This ring holds a quartz window up under a vacuum chamber and carries the lamp module, which is lowered for lamp changes while the window stays put. Datum: chamber axis at the body's underside, z up.

- Window: 212 across, 14.8 thick, in a 212.6 recess with its ceiling at z = 8. Above it lie a 0.5 pad and 0.2 of play, below it a 1 mm cushion, 192 to 212 across. Light needs 190 clear.
- Body: twelve M4 threads on a 224 circle, every 30° from 15°.
- Lamp module, some 4 kg: meets the ring at z = -15. Six M4 screws on the same circle, every 60° from 30°, reach z = -7. Two 4 mm pins at 60° and 240° guide it. Its crown, 191 across, rises inside the ring.
- Interlock switch on the body at 180°: 7 x 25, centred 113.5 from the axis.
- Lift plates begin 120 from the axis.

150 a year.

The ring has two separate jobs, so it has two sets of screws: twelve hold it to the body, and six threads carry the lamps. Lowering the module therefore never loosens the window.

It is turned from 6061-T6 and anodised. The joint face and the ledge under the glass are cut in one chucking, because the distance between them sets the window's play. Adding up from the recess's ceiling, 8 - 0.5 - 0.2 - 14.8 - 1 puts the ledge at z = -8.5.

The bore is 192 mm, which clears the light and leaves 0.5 mm round the lamp module's crown. The outside is 236 mm, 2 mm short of the lift plates.

The twelve screw heads sink into counterbores 6 mm deep, so the module can close flat against the ring at z = -15. The guide pins get 4.2 mm holes. A notch 29 mm wide, cut in to 109.5 mm from the axis, lets the switch reach through to the module, and still leaves 3.2 mm of wall beside the glass.

CAD program (FreeCAD, mm):

```python
"""Window clamp."""

import FreeCAD as App
import Part
from FreeCAD import Vector
from math import cos, radians, sin

CLEAR = {3: 3.4, 4: 4.5, 5: 5.5, 6: 6.6}
COUNTERBORE = {3: 6, 4: 8, 6: 11}
WINDOW_T = 14.8
WINDOW_BORE = 212.6
WINDOW_SEAT = 8
APERTURE = 190
WINDOW_PAD_T = 0.5
WINDOW_FLOAT = 0.2
LAMP_R = 118
CLAMP_T = 15
LAMP_SCREW_R = 112
MODULE_NOTCH = (109.5, 29, 3)
CUSHION_T = 1
GUIDE_PIN_HOLE = 4.2
REFLECTOR_ANGLES = range(30, 360, 60)
WINDOW_SCREW_Z = -9


def polar(r, angle):
    return (r * cos(radians(angle)), r * sin(radians(angle)))


def circle_of(r, count, start=0):
    return [polar(r, start + 360 * k / count) for k in range(count)]


def rod(d, z0, z1, at=(0, 0)):
    return Part.makeCylinder(d / 2, z1 - z0, Vector(at[0], at[1], z0))


def bore(shape, d, z0, z1, at):
    return shape.cut([rod(d, z0, z1, p) for p in at])


WINDOW_TOP = WINDOW_SEAT - WINDOW_PAD_T - WINDOW_FLOAT
GUIDE_PINS = circle_of(LAMP_SCREW_R, 2, 60)
WINDOW_SCREWS = circle_of(LAMP_SCREW_R, 12, 15)
REFLECTOR_SCREWS = [polar(LAMP_SCREW_R, angle) for angle in REFLECTOR_ANGLES]


def module_notch():
    near, wide, corner = MODULE_NOTCH
    box = Part.makeBox(LAMP_R + 12 - near, wide, CLAMP_T, Vector(-LAMP_R - 12, -wide / 2, -CLAMP_T))
    upright = [e for e in box.Edges if e.BoundBox.ZLength > CLAMP_T / 2]
    return box.makeFillet(corner, upright)


ledge = WINDOW_TOP - WINDOW_T - CUSHION_T
clamp = rod(2 * LAMP_R, -CLAMP_T, 0)
clamp = clamp.cut(rod(APERTURE + 2, -CLAMP_T - 1, 1))
clamp = clamp.cut(rod(WINDOW_BORE, ledge, 1))
clamp = bore(clamp, CLEAR[4], -CLAMP_T, 0, WINDOW_SCREWS)
clamp = bore(clamp, COUNTERBORE[4], -CLAMP_T, WINDOW_SCREW_Z, WINDOW_SCREWS)
clamp = bore(clamp, 4, -CLAMP_T, 0, REFLECTOR_SCREWS)
clamp = bore(clamp, GUIDE_PIN_HOLE, -CLAMP_T, 0, GUIDE_PINS)
clamp = clamp.cut(module_notch())

result = clamp
Part.show(result)
```
